Twelve wound teeth form a servo motor's stator. The five sheets at each end of a tooth's stack must make room for a moulded insulator. Datum: motor axis, with x outward through the tooth's middle.

- Middle sheets, 0.5 thick, bonded on: tooth sides at y = ±3.6, slot back at x = 39.5, joints to the next teeth at ±15°. At radius 43.2 one joint has a round tongue of radius 0.8, the other its groove.
- Insulator skirt: 0.8 thick, 2.4 deep, its outside flush with tooth sides and slot back; its end wall stops at x = 24.7. A 1.98 peg stands at x = 41.7.
- Frame: the stack slides into a hot bore of 90. A 3 mm dowel reaches in to x = 43.9, at y = 0.
- Flux alternates at up to 333 Hz.
- 720,000 a year.

These sheets carry flux like their neighbours, so they are stamped from the same 0.5 mm M400-50A strip, coated with bonding varnish. Five make 2.5 mm, just deeper than the skirt.

The outline is set back by the skirt's 0.8 plus 0.05 play. The tooth is 5.5 wide instead of 7.2, begins at x = 24.75 without a shoe, and the slot's back lies at 40.35. The skirt then fills the step, and the slot's film runs flat over both.

The back has a radius of 44.75, 0.25 inside the bore, so the ends of the stack lead it into the frame. A notch 3.1 wide, down to x = 43.75, lets the dowel pass. Tongue and groove match the middle sheets, with 0.02 play. The 2 mm peg hole also serves as the pilot in the press tool.

CAD program (CadQuery, mm):

```python
"""End lamination. Lies at both ends of a tooth. It is set back round the slot to take the insulator's skirt, and at its back as a lead-in."""

from math import cos, radians, sin, tan
import cadquery as cq

BORE_D = 90
LAMINATION_T = 0.5
TEETH = 12
TOOTH_HALF = 3.6
YOKE_X = 39.5
SLOT_FILLET = 0.5
TONGUE_AT, TONGUE_R, PEG_X, PEG_D = 43.2, 0.8, 41.7, 2
STACK_LEAD_IN = 0.25
KEY_NOTCH_W = 3.1
KEY_NOTCH_X = 43.75
LINER_X = 24.7
SKIRT_T = 0.8
SKIRT_PLAY = 0.05


def polar(r, angle):
    return r * cos(radians(angle)), r * sin(radians(angle))


def lean(depth, angle):
    return depth * tan(radians(angle))


def tooth_sheet(outer, yoke, half_wide, tip):
    """One T-shaped sheet of a tooth, with a tongue on one joint, a groove in the other and a key notch in its back; tip is the outline's inner end."""
    half = 180 / TEETH
    side = [*tip, (yoke, half_wide), (yoke, lean(yoke, half)), polar(outer, half)]
    other_side = [(x, -y) for x, y in reversed(side)]
    slot_corners = cq.selectors.BoxSelector(
        (yoke - 0.01, -half_wide - 0.01, -0.01),
        (yoke + 0.01, half_wide + 0.01, LAMINATION_T + 0.01),
    )
    tongue = cq.Workplane("XY").moveTo(*polar(TONGUE_AT, half)).circle(TONGUE_R).extrude(LAMINATION_T)
    groove = cq.Workplane("XY").moveTo(*polar(TONGUE_AT, -half)).circle(TONGUE_R + 0.02).extrude(LAMINATION_T)
    peg_hole = cq.Workplane("XY").moveTo(PEG_X, 0).circle(PEG_D / 2).extrude(LAMINATION_T)
    key_notch = (
        cq.Workplane("XY")
        .moveTo(KEY_NOTCH_X + 2, 0)
        .rect(4, KEY_NOTCH_W)
        .extrude(LAMINATION_T)
        .edges("|Z")
        .fillet(0.3)
    )
    return (
        cq.Workplane("XY")
        .polyline(side)
        .threePointArc((outer, 0), other_side[0])
        .polyline(other_side[1:], includeCurrent=True)
        .close()
        .extrude(LAMINATION_T)
        .edges(slot_corners)
        .fillet(SLOT_FILLET)
        .union(tongue)
        .cut(groove)
        .cut(peg_hole)
        .cut(key_notch)
    )


room = SKIRT_T + SKIRT_PLAY

result = tooth_sheet(BORE_D / 2 - STACK_LEAD_IN, YOKE_X + room, TOOTH_HALF - room, [(LINER_X + SKIRT_PLAY, TOOTH_HALF - room)])
```
